Beside a floor-level rail sits a magnet that trips a cart's limit switch, and this part holds it. Measured from the rail's centre line and top, the magnet's centre is 108 mm to the side and its top is level with the rail. It is 55 mm high on a 110 x 36 mm base with 6 mm ears, fixed by two M5 x 16 screws 92 mm apart along the rail. The rail's upright web has its face 5.5 mm from the centre line, between 33 and 89 mm down. Wheel flanges reach 20 mm down within 60 mm of the centre line. Someone may step on the magnet with 1 kN. 240 a year, in a dusty workshop.

The magnet's base lies 55 mm below the rail top, and at that depth the rail's web is within reach. A flat plate from web to magnet therefore does the job, well under the wheel flanges. I cut it from S235 so that it welds to the rail. The rail's own steel is high in carbon, so the rail must be preheated, or it may crack beside the weld.

It is 110 mm wide, like the magnet's base, and 120.5 mm long: 102.5 from the web to the magnet's centre and 18 beyond, to the base's far edge. A 1 kN step gives 102.5 N m at the weld, and with 12 mm of thickness that is 39 MPa. The same 12 mm holds the threads: the screws pass 6 mm of ear and enter 10 mm of plate. Two holes, 92 mm apart, are tapped M5 after cutting.

The part in build123d (millimetres):

```python
"""Magnet arm.

x runs along the rail and y from the magnet's centre toward the rail's web.
z = 0 is the plate's middle plane, 61 below the rail top.
"""

from build123d import *

GAUGE = 1435
RAIL_HEAD = 51
RAIL_WEB = 11
RAIL_X = (GAUGE + RAIL_HEAD) / 2
LIMIT_X = -635
LIMIT_L = 110
LIMIT_W = 36
LIMIT_SCREW = 46
PLATE_T = 12
SIDES = (-1, 1)


def oblong(x0, x1, y0, y1):
    return [(x0, y0), (x1, y0), (x1, y1), (x0, y1)]


LIMIT_HOLES = [(side * LIMIT_SCREW, 0) for side in SIDES]
outline = oblong(-LIMIT_L / 2, LIMIT_L / 2, -LIMIT_W / 2, RAIL_X - RAIL_WEB / 2 + LIMIT_X)
thickness = PLATE_T
holes = [(x, y, 5) for x, y in LIMIT_HOLES]
windows = ()

with BuildPart() as part:
    with BuildSketch():
        with BuildLine():
            Polyline(*outline, close=True)
        make_face()
        for x, y, d in holes:
            with Locations((x, y)):
                Circle(d / 2, mode=Mode.SUBTRACT)
        for x, y, w, h, r in windows:
            with Locations((x, y)):
                RectangleRounded(w, h, r, mode=Mode.SUBTRACT)
    extrude(amount=thickness / 2, both=True)

result = part.part
```
